Where each black trouser leg of a guide robot meets its white pedestal, we need a piece that locates the leg's skin and finishes the joint neatly. Heights are from the floor, x from the robot's middle.

The pedestal's flat top is at 235 and has an 86 × 86 hole with 8 mm corner radii, centred at x = 110. The steel frame is lowered through this hole after your piece is in place; its foot is 80 × 80. The leg's skin is 3 mm thick and ends at height 240. Outside it is an ellipse, half width × half depth 62 × 78 at height 220 and 77 × 94 at 288, centred at x = 112 to 114. It comes in a front and a rear half, closed round the leg last.

It sees shoes, mops and its share of the skin's weight. Two per robot, 24 a year, the same piece for left and right.

The leg's halves close round something, so the piece is a collar that stands inside the skin, with a foot on the pedestal. The collar follows a leaning ellipse, which suits sintered PA12; it is bonded to pedestal and leg.

The foot is an elliptical bead, 140 × 172 mm and 5 mm high. It stands a few millimetres proud of the leg, hides the skin's cut rim and has a 4 mm radius on its upper edge for shoes and mops. The rim rests on it with a 0.2 mm glue line.

The collar is 3 mm thick and rises 25 mm above the bead, 0.2 mm inside the skin, so both halves get a wide glue face and line up.

The bead repeats the pedestal's 86 mm square hole, so the frame's 80 mm foot passes with 3 mm at each side. The piece is symmetrical front to back, so turning it round serves the other leg.

CAD program (FreeCAD, mm):

```python
"""Leg liner. The bead round the leg's foot, bonded to the pedestal. The leg's rim is bonded round its collar. Z = 0 is the robot's waist, 478 above the floor, so the bead's underside lies at -243"""

import FreeCAD as App
import Part
from FreeCAD import Vector

WALL = 3
BOND = 0.2  # glue line
STRIP_T = 3  # the collar's thickness
PEDESTAL_TOP_Z = 235
LEG_HOLE, LEG_HOLE_R = 86, 8  # the pedestal's square hole and its corner radius
UPRIGHT_X = 110
WAIST_Z = 478
SOLE = PEDESTAL_TOP_Z - WAIST_Z
HEM_A = 228
HEM_B = 183
SOLE_H, SOLE_SIZE, SOLE_X = 5, (70, 86), 112.5  # the bead round each leg; half width and half depth
LINER_H = 25
LEG_ROWS = [(-258, 112, 62, 78), (-190, 114, 77, 94), (-130, 117, 88, 105), (-40, 118, 94, 114)]  # z, x, half width, half depth


def ellipse(x, z, a, b):
    # the half depth b is the major radius
    curve = Part.Ellipse(Vector(x, b, z), Vector(x - a, 0, z), Vector(x, 0, z))
    return Part.Wire([curve.toShape()])


def leg_form(inset=0):
    # the hips and the belt are far above this piece
    rows = [ellipse(x, z, a - inset, b - inset) for z, x, a, b in LEG_ROWS]
    return Part.makeLoft(rows, True, False, False, 8)


def strip(form, x, span, width):
    """What lies behind a skin's seam between two values of x and two heights."""
    box = Part.makeBox(x[1] - x[0], width, span[1] - span[0], Vector(x[0], -width / 2, span[0]))
    return box.common(form(WALL + BOND)).cut(form(WALL + BOND + STRIP_T))


collar = strip(leg_form, (0, 2 * HEM_A), (SOLE + 1, SOLE + SOLE_H + LINER_H), 2 * HEM_B)

bead = Part.Face(ellipse(SOLE_X, SOLE, *SOLE_SIZE)).extrude(Vector(0, 0, SOLE_H))
top = [e for e in bead.Edges if abs(e.CenterOfMass.z - (SOLE + SOLE_H)) < 0.01]
bead = bead.makeFillet(SOLE_H - 1, top)

hole = Part.makeBox(LEG_HOLE, LEG_HOLE, SOLE_H, Vector(UPRIGHT_X - LEG_HOLE / 2, -LEG_HOLE / 2, SOLE))
corners = [e for e in hole.Edges if e.BoundBox.ZLength > SOLE_H - 0.01]
hole = hole.makeFillet(LEG_HOLE_R, corners)

result = bead.cut(hole).fuse(collar).removeSplitter()
Part.show(result)
```
